Each of a bathroom cabinet's two doors needs a handle that two fingers can hook behind, to pull against a magnet that lets go at 20 N at most. It stands upright on the door's face, held from behind by two M4 screws at 48 mm centres that project 5 mm from the face, and it may stand out 15 mm at most, to stay behind the edge of the cabinet's top. Someone may also hang 100 N on it, straight down the door; wet hands and steam are normal, and 40,000 are needed a year.

Zinc die casting makes a curved bow and solid feet in one shot, and at 40,000 a year it earns its die. Chrome plating protects the metal from wet hands.

The handle is 82 mm long and 14 mm high. The opening under the bow is 40 mm long at the door and 11.5 mm deep in the middle, tight for large fingertips. The sides lean in from 13 mm at the feet to 7 mm at the crown, and the opening's end walls have 4 degrees of draft, so that the casting leaves the die. The fingers pull on the opening's edges along both sides, and the die leaves its flash there. Left sharp, at about 78 degrees under the bow, these edges would bite into the fingers, so they are rounded to 0.5 mm, like the bow's outer edges, and the flash is ground off before plating.

The feet are 21 mm long, so that a blind hole 8.5 mm deep fits with 1.2 mm of metal over it. The M4 thread is 6.1 mm deep, more than the screw's 5 mm, and the rest is run-out for the tap. The screws share the 100 N, 50 N each in shear. Thick feet may be porous, so the first castings should be cut open.

CAD program (CadQuery, mm):

```python
"""Handle. A waisted bow on two wedge feet; it lies along y and stands on z = 0."""

import math
import cadquery as cq

HANDLE_L, HANDLE_W, HANDLE_WAIST = 82, 13, 7
HANDLE_H, FOOT_L = 14, 21  # feet that are high and long enough for a blind thread
BOW_T, HANDLE_TIP = 2.5, 2.5  # a bow and tips that the metal fills
FOOT_DRAFT, HANDLE_EDGE_R = 4, 0.5
HANDLE_CENTRES = 48
HANDLE_SCREW_D = 4
HANDLE_TAP_DRILL, HANDLE_TAP_DEPTH, HANDLE_HOLE_DEPTH = 3.3, 6.1, 8.5  # with the short run-out of DIN 76
BOW_R = ((HANDLE_L / 2) ** 2 + (HANDLE_H - HANDLE_TIP) ** 2) / (2 * (HANDLE_H - HANDLE_TIP))
HANDLE_HOLES = (-HANDLE_CENTRES / 2, HANDLE_CENTRES / 2)


def handle_opening():
    """The room for the fingers under the bow."""
    bottom = HANDLE_L / 2 - FOOT_L
    top = bottom - HANDLE_H * math.tan(math.radians(FOOT_DRAFT))
    under_bow = (
        cq.Workplane("YZ")
        .center(0, HANDLE_H - BOW_R)
        .circle(BOW_R - BOW_T)
        .extrude(HANDLE_W, both=True)
    )
    return (
        cq.Workplane("YZ")
        .polyline([(-bottom, 0), (bottom, 0), (top, HANDLE_H), (-top, HANDLE_H)])
        .close()
        .extrude(HANDLE_W, both=True)
        .intersect(under_bow)
        .edges("|X")
        .edges(">Z")
        .fillet(2 * HANDLE_EDGE_R)
    )


half = HANDLE_L / 2
lean = (HANDLE_W - HANDLE_WAIST) / 2 / HANDLE_H
foot_x, top_x = HANDLE_W / 2, HANDLE_W / 2 - lean * (HANDLE_H + 1)

waist = (
    cq.Workplane("XZ")
    .polyline([(-foot_x, 0), (foot_x, 0), (top_x, HANDLE_H + 1), (-top_x, HANDLE_H + 1)])
    .close()
    .extrude(half, both=True)
)

handle = (
    cq.Workplane("YZ")
    .moveTo(-half, HANDLE_TIP)
    .threePointArc((0, HANDLE_H), (half, HANDLE_TIP))
    .lineTo(half, 0)
    .lineTo(-half, 0)
    .close()
    .extrude(HANDLE_W / 2, both=True)
    .intersect(waist)
    .edges()
    .filter(lambda e: e.Length() > half and e.Center().z > HANDLE_TIP)
    .fillet(HANDLE_EDGE_R)
    .cut(handle_opening())
    # The opening's edges along both sides, on which the fingers pull
    .edges("not |X")
    .filter(lambda e: e.Length() < half and abs(e.Center().y) < half - FOOT_L)
    .fillet(HANDLE_EDGE_R)
)

result = (
    handle.faces("<Z")
    .workplane(origin=(0, 0, 0))
    .pushPoints([(0, y) for y in HANDLE_HOLES])
    .cboreHole(HANDLE_TAP_DRILL, HANDLE_SCREW_D, HANDLE_TAP_DEPTH, HANDLE_HOLE_DEPTH)
)
```
